Two rubber-like dampers stop a swinging arm, one for each direction. They sit back to back on an upright that you are to design. It is welded to a level foot plate, whose top face is the datum.

The dampers' common axis lies 215 mm above the foot and 310 mm from the column's axis, square to the radius. Each damper is 65 mm in diameter with an M12 stud 12 mm long, and its whole back should be supported. Either one can push with 12 kN. The foot plate narrows outward to a width of 120 mm at its end, at radius 365 mm. Apart from the striker that meets the dampers and its arm, rotating parts sweep inside radius 230 mm or pass some 350 mm above the foot. Sixty a year.

A length of flat bar does the job with two saw cuts and one tapped hole. It is 90 mm wide along the radius, so each 65 mm damper is backed with 12.5 mm to spare on both sides. It is 260 mm tall, which leaves the same margin above.

The thickness comes from bending. 12 kN at 215 mm is 2.58 kN m, and a 90 × 30 mm section has 13.5 cm³, so the stress at the foot is 191 MPa. At this thickness S355 gives a factor of about 1.8; S235 would leave under 1.2.

One M12 thread runs right through and takes both studs. Together they fill 24 of its 30 mm, so they do not touch. The bar stands between radii 265 and 355 mm, outside the parts that sweep within 230 mm.

The model, in FreeCAD:

```python
"""Slew stop post."""

import FreeCAD as App
import Part
from FreeCAD import Vector

JOINT_Z = 1075
JOINT_T = 20
DAMPER_Z = 1330
STOP_POST = (90, 30)
STOP_FOOT_T = 20
DOWN = Vector(0, 0, -1)

STOP_POST_Z = JOINT_Z + JOINT_T + STOP_FOOT_T
STOP_POST_L = DAMPER_Z + STOP_POST[0] / 2 - STOP_POST_Z

length, width = STOP_POST
plate = Part.makeBox(length, width, STOP_POST_L, Vector(-length / 2, -width / 2, 0))
hole = Part.makeCylinder(12 / 2, width, Vector(0, width / 2, DAMPER_Z - STOP_POST_Z), Vector(0, -1, 0))

result = plate.cut(hole)
Part.show(result)
```
